A warehouse shuttle needs a platform across its two side walls to carry its coupling post, latch actuators and control units, 200 a year. Measured from the shuttle's centre, x lengthwise, the walls offer M5 nuts at x -170, -40 and 80, y ±137; the post's guide has a 50 mm pilot at x 29, an 80 mm flange and M5 screws on a 66 mm circle, and brings 200 N from 130 mm above; two actuator clevises hang underneath at x -219, with M4 screws at y ±13 and ±43, and either may push sideways with 980 N, 17 mm below the platform. The lift motor's bracket and the stop button's bracket hang underneath too, from M4 screws put in from above at x -38, y ±30 and at x -243, y -27 and -47. Sensor masts, control boxes and, at x -45, y ±81, the two legs of the head's cover stand on top on M4 screws, cables rise at x -105, y ±98, and a screwdriver must pass straight down at x -192, y ±66.

The deck is a flat plate full of holes, so it is laser-cut from 5052 sheet and tapped in a jig; nothing needs folding.

I choose 5 mm so that the threads can be in the plate itself: an M5 gets six turns. The post's 200 N × 130 mm = 26 N m pulls the worst guide screw with up to about 220 N, which those turns hold easily.

The tail behind x -183 narrows to 116 mm, which frees the two places for the screwdriver; the inner corners are rounded 8 mm about that spot. The actuator twists this tail with 980 N × 19.5 mm = 19 N m. On a 116 x 5 section that is about 20 MPa.

The post's hole is 50.3 mm, to centre the guide's pilot. Two windows of 90 x 36 at x -105 let the cables up beside the control boxes; three more windows lie round the post.

CAD program (FreeCAD, mm):

```python
"""Deck."""

import math
import FreeCAD as App
import Part
from FreeCAD import Vector

SIDES = (-1, 1)
CLEAR = {3: 3.4, 4: 4.5, 5: 5.5, 6: 6.6, 8: 9}  # ISO 273 medium


def sin(a):
    return math.sin(math.radians(a))


def cos(a):
    return math.cos(math.radians(a))


def ring(d, count, start=0):
    return [(d / 2 * cos(start + 360 * k / count), d / 2 * sin(start + 360 * k / count)) for k in range(count)]


def grid(xs, ys):
    return [(x, y) for x in xs for y in ys]


def both(v, about=0):
    return (about - v, about + v)


WALL_Y = 157
WALL_TOP = 277
DECK_X, DECK_T = (-250, 146), 5
DECK_TOP, DECK_TAIL = WALL_TOP + DECK_T, (-183, 58)  # a driver passes the tail to the wheel modules' screws
DECK_SCREWS = grid((-170, -40, 80), both(137))
DECK_WINDOWS = [(-105, 98, 90, 36), (-105, -98, 90, 36), (20, 85, 100, 56), (20, -85, 100, 56), (108, 0, 44, 120)]  # x, y, length, width
PANEL_SCREWS = grid((-243,), (-47, -27))
HEAD_X = 29
GUIDE_D = 50
GUIDE_SCREWS = ring(66, 4, 45)
BRACKET_SCREWS = grid((-38,), both(30))
LEG_X = -45
LEG_Y = 70
LEG_SCREWS = grid((LEG_X,), both(LEG_Y + 11))
MAST_X = 123
MAST_Y = 121
MAST_SCREWS = grid((23,), both(9))
MASTS = [
    App.Placement(Vector(MAST_X, j * MAST_Y, 0), App.Rotation(Vector(1, 0, 0), Vector(HEAD_X - MAST_X, -j * MAST_Y, 0)))
    for j in SIDES
]
LATCH_X = -219
CLEVIS_SCREWS = grid(both(15), (0,))
CLEVIS_Y = 28
LATCHES = [App.Placement(Vector(LATCH_X, 0, 0), App.Rotation(Vector(0, 0, 1), 90 - 90 * j)) for j in SIDES]
DECK_CLEVIS = App.Placement(
    Vector(0, CLEVIS_Y, WALL_TOP),
    App.Rotation(Vector(0, 1, 0), Vector(1, 0, 0), Vector(0, 0, -1), "XYZ"),
)
BOXES = {  # x, y, z, length, width, height; each has two ears along x
    "Safety relay": (-210, 0, DECK_TOP, 45, 100, 23),
    "Motor module": (-115, 0, DECK_TOP, 70, 120, 24),
    "Stop receiver": (-105, -137, DECK_TOP, 80, 34, 23),
}
EAR = 7


def seen(place, points):
    """Points of a plan that lies at place, in the plan of the product."""
    return [tuple(place.multVec(Vector(x, y, 0)))[:2] for x, y in points]


def shifted(points, x=0, y=0):
    return [(u + x, v + y) for u, v in points]


def ear_screws(name):
    x, y, _, length, _, _ = BOXES[name]
    return grid(both(length / 2 + EAR, x), (y,))


def rounded(points, r):
    """A plate as thick as the deck, from a polygon with round corners."""
    outline = Part.makePolygon([Vector(x, y, WALL_TOP) for x, y in points + points[:1]])
    plate = Part.Face(outline).extrude(Vector(0, 0, DECK_T))
    return plate.makeFillet(r, [e for e in plate.Edges if e.BoundBox.ZLength > DECK_T / 2])


def oblong(x, y, length, width, r):
    return rounded([(x - length / 2, y - width / 2), (x + length / 2, y - width / 2), (x + length / 2, y + width / 2), (x - length / 2, y + width / 2)], r)


def holes(points, d):
    """Cylinders for holes through the deck."""
    return [Part.makeCylinder(d / 2, DECK_T, Vector(x, y, WALL_TOP)) for x, y in points]


def flipped(points):
    return [(x, -y) for x, y in points]


DECK_THREADS = {
    4: [p for mast in MASTS for p in seen(mast, MAST_SCREWS)] + [p for latch in LATCHES for p in seen(latch * DECK_CLEVIS, CLEVIS_SCREWS)] + LEG_SCREWS
    + ear_screws("Safety relay") + ear_screws("Motor module") + ear_screws("Stop receiver"),
    5: shifted(GUIDE_SCREWS, HEAD_X),
}

half = [(DECK_X[1], WALL_Y), (DECK_TAIL[0], WALL_Y), DECK_TAIL, (DECK_X[0], DECK_TAIL[1])]
deck = rounded(half + flipped(half[::-1]), 8)
cutters = [oblong(*window, 12) for window in DECK_WINDOWS]
cutters += holes([(HEAD_X, 0)], GUIDE_D + 0.3)
cutters += holes(DECK_SCREWS, CLEAR[5])
cutters += holes(BRACKET_SCREWS + PANEL_SCREWS, CLEAR[4])
for d, points in DECK_THREADS.items():
    cutters += holes(points, d)

result = deck.cut(cutters)
Part.show(result)
```
